Behind a radar cart's nylon rear beam swings an arm with a measuring wheel, and this part carries its pivot. A hand knob's M8 stud comes through the beam and stands 20 mm out of its rear face. At the same height, 62 mm further outboard, the beam has an 8.1 mm dowel hole, 13 deep. The pivot axis runs across the cart at stud height, 40 mm behind the beam. The arm's bush, with a 16 mm spigot 19 long and a 34 mm collar, seats 97 mm outboard of the stud; an opening in the beam starts at 100. The M10 x 160 pivot bolt needs 41 mm for bush, washers and nut. A 16 mm stop head belongs on the bush's side, 50 mm from the pivot, 28.7 degrees below level to the rear, and takes 300 N. The arm hangs with 25 N, 196 mm behind the pivot; triple it for jolts. Outdoors, 2 a year.

One block does it: PA6 bar, sawn 117 mm long, which fits the bolt's 119 mm and ends 3 mm short of the beam's opening. It is 100 mm deep and 84 mm high at the beam, with a top that slopes 20 degrees to the rear.

The bush's seat, 16 mm and 20 deep, and the M10 stop thread are milled in one set-up, because their spacing sets the arm's travel. An 11 mm hole takes the bolt on through.

The stud enters an M8 thread 41 mm above the lower edge. A jolt of 75 N, 236 mm behind the beam, pulls it with 17.7 / 0.041 = 430 N, or 0.9 MPa round 20 mm of thread. A pressed dowel in a 7.9 mm hole stops the block turning, so one knob is enough. The stop screw's 300 N acts 7 mm outside the block, which gives 1.2 MPa on average over 10 x 25 mm and about 7 MPa at the mouth.

The model, in build123d:

```python
"""Arm bracket, where it sits on the cart: x runs outboard from the cart's middle, y to the rear, z up from the ground.

The stud's axis is at x = 283, z = 253, and the beam's rear face at y = 90.
"""

import math
from collections import namedtuple
from build123d import *

RIGHT = (-1, 0, 0)
BACK = (0, 1, 0)
UNDER = (Align.CENTER, Align.CENTER, Align.MAX)
PITCH = {3: 0.5, 4: 0.7, 5: 0.8, 6: 1, 8: 1.25, 10: 1.5, 12: 1.75}  # ISO metric coarse
CLEAR = {3: 3.4, 4: 4.5, 5: 5.5, 6: 6.6, 8: 8.5, 10: 11, 12: 13}
Holes = namedtuple("Holes", "places along d depth pitch blind sink head reamed", defaults=(0, False, 0, None, False))


def tapped(places, along, m, depth, blind=True, pitch=0):
    return Holes(places, along, m, depth, pitch or PITCH[m], blind)


TRAIL_R = 130
BEAM_Y = 65
BEAM_T = 25
BEAM_BACK = BEAM_Y + BEAM_T
BRACKET_X, BRACKET_END, BRACKET_DEEP, BRACKET_LOW, BRACKET_TOP, BRACKET_SLOPE = 263, 380, 100, 212, 296, 20
BRACKET_KNOB_X, BRACKET_DOWEL_X = 283, 345
PIVOT_Y, PIVOT_Z, TRAIL_Y = 130, 253, 355
ARM_DROP = math.degrees(math.atan2(PIVOT_Z - TRAIL_R, TRAIL_Y - PIVOT_Y))
BUSH_D = 16
BUSH_SUNK = 20
STOP_R = 50
STOP_PLACE = (PIVOT_Y + STOP_R * math.cos(math.radians(ARM_DROP)), PIVOT_Z - STOP_R * math.sin(math.radians(ARM_DROP)))
BRACKET_FACE_HOLES = [tapped([(BRACKET_KNOB_X, BEAM_BACK, PIVOT_Z)], BACK, 8, 23), Holes([(BRACKET_DOWEL_X, BEAM_BACK, PIVOT_Z)], BACK, 7.9, 12, blind=True)]
BRACKET_END_HOLES = [Holes([(BRACKET_END, PIVOT_Y, PIVOT_Z)], RIGHT, CLEAR[10], BRACKET_END - BRACKET_X, head=(BUSH_D, BUSH_SUNK)), tapped([(BRACKET_END, *STOP_PLACE)], RIGHT, 10, 28)]


def drill(*patterns):
    """Cuts hole patterns in the part that is being built."""
    for h in patterns:
        with Locations(*[Plane(p, z_dir=-Vector(h.along)) for p in h.places]):
            Cylinder(h.d / 2, h.depth, align=UNDER, mode=Mode.SUBTRACT)
            if h.pitch and h.blind:
                Cylinder(tap_drill(h) / 2, h.depth + 3 * h.pitch, align=UNDER, mode=Mode.SUBTRACT)
            elif h.blind:
                with Locations((0, 0, -h.depth)):
                    Cone(0, h.d / 2, 0.3 * h.d, align=UNDER, mode=Mode.SUBTRACT)  # the drill's point
            if h.sink:
                Cone(h.d / 2, h.sink / 2, (h.sink - h.d) / 2, align=UNDER, mode=Mode.SUBTRACT)
            if h.head:
                Cylinder(h.head[0] / 2, h.head[1], align=UNDER, mode=Mode.SUBTRACT)


def tap_drill(h):
    return round(h.d - h.pitch + 0.01, 1)


rear = BEAM_BACK + BRACKET_DEEP
with BuildPart() as bracket:
    with BuildSketch(Plane.YZ.offset(BRACKET_X)):
        Polygon((BEAM_BACK, BRACKET_LOW), (rear, BRACKET_LOW), (rear, BRACKET_TOP - BRACKET_DEEP * math.tan(math.radians(BRACKET_SLOPE))), (BEAM_BACK, BRACKET_TOP), align=None)
    extrude(amount=BRACKET_END - BRACKET_X)
    drill(*BRACKET_FACE_HOLES, *BRACKET_END_HOLES)

result = bracket.part
```
